- Lets a line worker check a 25/28 kV cable elbow for voltage: it picks up a signal through the insulation, at least 1 pF from the live part.
- Datum: the outer end of a nylon ring, on the terminal's axis.
- Ring: seat 22.8 mm across and 3.3 mm deep, then a 20.4 mm hole. The terminal goes in from outside.
- Live part: a 30 mm cylinder, its axis square to the terminal's and 38 mm inside the datum; 16.2 kV, 140 kV impulse.
- EPDM (permittivity 3, 25 kV/mm) is injected round the inner end afterwards. It must not creep out at the ring.
- Conductive rubber cap: earths the terminal. Its 26.2 mm rib snaps into a 2.5 mm wide groove just inside the datum; its floor stops 2 mm outside. A stick pulls it off along the axis.
- Outdoors, −40 to 65 °C, at times under water.
- 100,000 needed yearly.

This capacitor plate and its contact are round, so I turn them from aluminium bar in one chucking. Nickel plating keeps the contact face from growing an insulating oxide.

The foot is 20 mm across, the most that passes the ring's 20.4 mm hole with a little play. Its face lies 6.7 mm from the live cylinder, or 7.6 mm on average because of the curve: 8.85 pF/m × 3 × 314 mm² / 7.6 mm = 1.1 pF.  The impulse stress, 140 / (15 × ln(21.7/15)) = 25 kV/mm, leaves no margin, so this gap must be tested. The foot's edges are rounded 1.8 mm to ease the field.

Behind the foot a 9 mm stem lets the rubber close in and hold the terminal against the cap's pull. A 22.88 mm spigot, 0.08 mm tight before plating, shuts the ring against injected rubber.

The head, 29 mm across, overhangs the groove to catch the cap's rib. Its 1.6 mm bevel spreads the rib as the cap goes on.

CAD program (FreeCAD, mm):

```python
"""Test terminal."""

import FreeCAD as App
import Part
from FreeCAD import Vector

TEST_R = 14.5
RING_SEAT_R = 11.4
TERMINAL_TOP = 2
TERMINAL_LEAD = 1.6
SPIGOT_R = RING_SEAT_R + 0.04  # pressed into the ring, so that no rubber gets under the terminal's head
SPIGOT_L, SPIGOT_LEAD, STEM_R = 2.5, 0.4, 4.5
PICKUP_R, PICKUP_T, PICKUP_Z, PICKUP_ROUND = 10, 4, -16.3, 1.8

waist = PICKUP_Z + PICKUP_T
corners = [(0, PICKUP_Z), (PICKUP_R, PICKUP_Z), (PICKUP_R, waist), (STEM_R, waist),
           (STEM_R, -SPIGOT_L), (SPIGOT_R - SPIGOT_LEAD, -SPIGOT_L), (SPIGOT_R, SPIGOT_LEAD - SPIGOT_L),
           (SPIGOT_R, 0), (TEST_R, 0), (TEST_R, TERMINAL_TOP - TERMINAL_LEAD),
           (TEST_R - TERMINAL_LEAD, TERMINAL_TOP), (0, TERMINAL_TOP)]
points = [Vector(x, 0, z) for x, z in corners]
profile = Part.Face(Part.makePolygon(points + points[:1]))
terminal = profile.revolve(Vector(0, 0, 0), Vector(0, 0, 1), 360)

# the pickup's two rims
rims = [e for e in terminal.Edges
        if isinstance(e.Curve, Part.Circle) and abs(e.Curve.Radius - PICKUP_R) < 1e-6]
result = terminal.makeFillet(PICKUP_ROUND, rims)
Part.show(result)
```
